This is the fast compound gear next to a servo's motor, free on a fixed 1.5 mm pin and turning at 3,950 rpm in grease. Taking heights from its underside in mm, a 10-tooth, module 0.18 motor pinion stands 6.7 away (−0.35 to 1.25) and drives it at 10/64 speed, and on the same axis as the motor it drives a 55-tooth, module 0.2 wheel (1.15 to 2.35, tip radius 5.61) at 12/55 speed. It slides in sideways through a lane 12.2 wide, between thrust faces at −0.05 and 2.65. Stall puts 4 N on its input teeth and 19 N on its output teeth; 30,000 a year are needed, from a shop whose finest hob is module 0.3 and smallest reamer 2 mm.

At modules 0.18 and 0.2 neither set of teeth can be hobbed here. Wheel and pinion are therefore metal injection moulded as one piece in 16MnCr5, broached to a 1.51 mm bore and case-hardened.

The 64-tooth wheel sees only 4 N, so a face of 0.9 mm is enough. It also has to stay below the driven wheel, which begins at 1.15 mm. Its 11.82 mm diameter passes the lane with 0.2 mm a side.

The 12-tooth pinion takes the remaining height to 2.6 mm, so it spans the driven wheel's full 1.2 mm face with some to spare. Its root radius is 1.03 mm, which leaves 0.27 mm of steel round the bore. That is thin, but the torque here is only about 0.023 N m. Small chamfers at both bore ends lead the pin in.

The model, in FreeCAD:

```python
"""First gear."""

import math
import FreeCAD as App
import Part
from FreeCAD import Vector


class Mesh:
    def __init__(self, module, pinion, wheel, shift, centres, backlash, pinion_tip, wheel_tip):
        self.module = module
        self.pinion = pinion
        self.wheel = wheel
        self.shift = shift
        self.centres = centres
        self.backlash = backlash
        self.pinion_tip = pinion_tip
        self.wheel_tip = wheel_tip


PIN_PITCH = 6.7
MESH_1 = Mesh(0.18, 10, 64, 0.55, PIN_PITCH, 0.05, 1.16, 5.91)
MESH_2 = Mesh(0.2, 12, 55, 0.6, PIN_PITCH, 0.04, 1.5, 5.61)
PRESSURE_ANGLE = math.radians(20)
ROOT_FILLET = 0.4  # modules, between flank and root
CENTRE_PIN = (1.5, 12.3)
PIN_PLAY = 0.01
BORE_CHAMFER = 0.1
FIRST_FACE = 0.9
FIRST_H = 2.6

ORIGIN = Vector(0, 0, 0)
AXIS_Z = Vector(0, 0, 1)


def involute(angle):
    return math.tan(angle) - angle


def root_fillet(curve, centre, radius, fillet):
    """Parameter on the flank, and centre, of the fillet between flank and root arc."""
    low, high = curve.FirstParameter, curve.parameter(centre)
    for _ in range(60):
        u = (low + high) / 2
        point, tangent = curve.getD1(u)
        middle = point + Vector(tangent.y, -tangent.x, 0).normalize() * fillet
        if (middle - centre).Length > radius - fillet:
            low = u
        else:
            high = u
    return u, middle


def gear_section(z, module, teeth, shift, root, tip, thinning, start):
    """Involute teeth with round roots; the first tooth points to the angle start."""
    base = module * teeth / 2 * math.cos(PRESSURE_ANGLE)
    foot = root + module / 4
    gap = (math.pi / 2 - 2 * shift * math.tan(PRESSURE_ANGLE) + thinning / module) / teeth - involute(PRESSURE_ANGLE)
    flank = []
    for k in range(8):
        r = foot + (tip + module / 20 - foot) * (k / 7) ** 1.5
        angle = gap + involute(math.acos(min(1, base / r)))
        flank.append(Vector(r * math.cos(angle), r * math.sin(angle), 0))
    curve = Part.BSplineCurve()
    curve.interpolate(flank)

    # the root arc passes through the feet of both flanks and (root, 0)
    depth = flank[0].x - root
    radius = (depth ** 2 + flank[0].y ** 2) / (2 * depth)
    centre = Vector(root + radius, 0, 0)
    fillet = ROOT_FILLET * module
    u, middle = root_fillet(curve, centre, radius, fillet)
    on_flank = curve.value(u)
    on_root = centre + (middle - centre).normalize() * radius
    between = middle + (on_flank + on_root - middle * 2).normalize() * fillet

    half = [
        Part.Arc(on_root, between, on_flank).toShape(),
        curve.toShape(u, curve.LastParameter),
        Part.LineSegment(flank[-1], Vector(tip + module, 0, 0)).toShape(),
    ]
    other = [e.mirror(ORIGIN, Vector(0, 1, 0)) for e in reversed(half)]
    arc = Part.Arc(Vector(on_root.x, -on_root.y, 0), Vector(root, 0, 0), on_root).toShape()
    space = Part.Face(Part.Wire(half + other + [arc]))

    disc = Part.Face(Part.Wire(Part.Circle(ORIGIN, AXIS_Z, tip).toShape()))
    spaces = [space.rotated(ORIGIN, AXIS_Z, k * 360 / teeth) for k in range(teeth)]
    section = disc.cut(spaces).Faces[0]
    section = section.rotated(ORIGIN, AXIS_Z, start + 180 / teeth)
    return section.translated(Vector(0, 0, z))


def pinion_section(z, mesh):
    """Its roots clear the wheel's tips by 0.3 module."""
    root = mesh.centres - mesh.wheel_tip - 0.3 * mesh.module
    return gear_section(z, mesh.module, mesh.pinion, mesh.shift, root, mesh.pinion_tip, 0, 0)


def wheel_shift(mesh):
    """The wheel takes the shift that the centre distance asks for."""
    teeth = mesh.pinion + mesh.wheel
    working = math.acos(mesh.module * teeth / 2 * math.cos(PRESSURE_ANGLE) / mesh.centres)
    return (involute(working) - involute(PRESSURE_ANGLE)) * teeth / (2 * math.tan(PRESSURE_ANGLE)) - mesh.shift


def wheel_section(z, mesh, toward=180):
    """The wheel takes all the backlash; a gap points toward its pinion."""
    shift = wheel_shift(mesh)
    root = mesh.module * (mesh.wheel / 2 - 1.25 + shift)
    return gear_section(z, mesh.module, mesh.wheel, shift, root, mesh.wheel_tip, mesh.backlash, toward + 180 / mesh.wheel)


def bore_section(pin, foot, top):
    """Half of a running bore for that pin, with a lead-in at each end."""
    r, c = (pin[0] + PIN_PLAY) / 2, BORE_CHAMFER
    points = [(0, foot), (r + c, foot), (r, foot + c), (r, top - c), (r + c, top), (0, top), (0, foot)]
    return Part.Face(Part.makePolygon([Vector(x, 0, z) for x, z in points]))


wheel = wheel_section(0, MESH_1).extrude(Vector(0, 0, FIRST_FACE))
pinion = pinion_section(FIRST_FACE, MESH_2).extrude(Vector(0, 0, FIRST_H - FIRST_FACE))
bore = bore_section(CENTRE_PIN, 0, FIRST_H).revolve(ORIGIN, AXIS_Z, 360)
gear = wheel.fuse(pinion).cut(bore)

result = gear
Part.show(result)
```
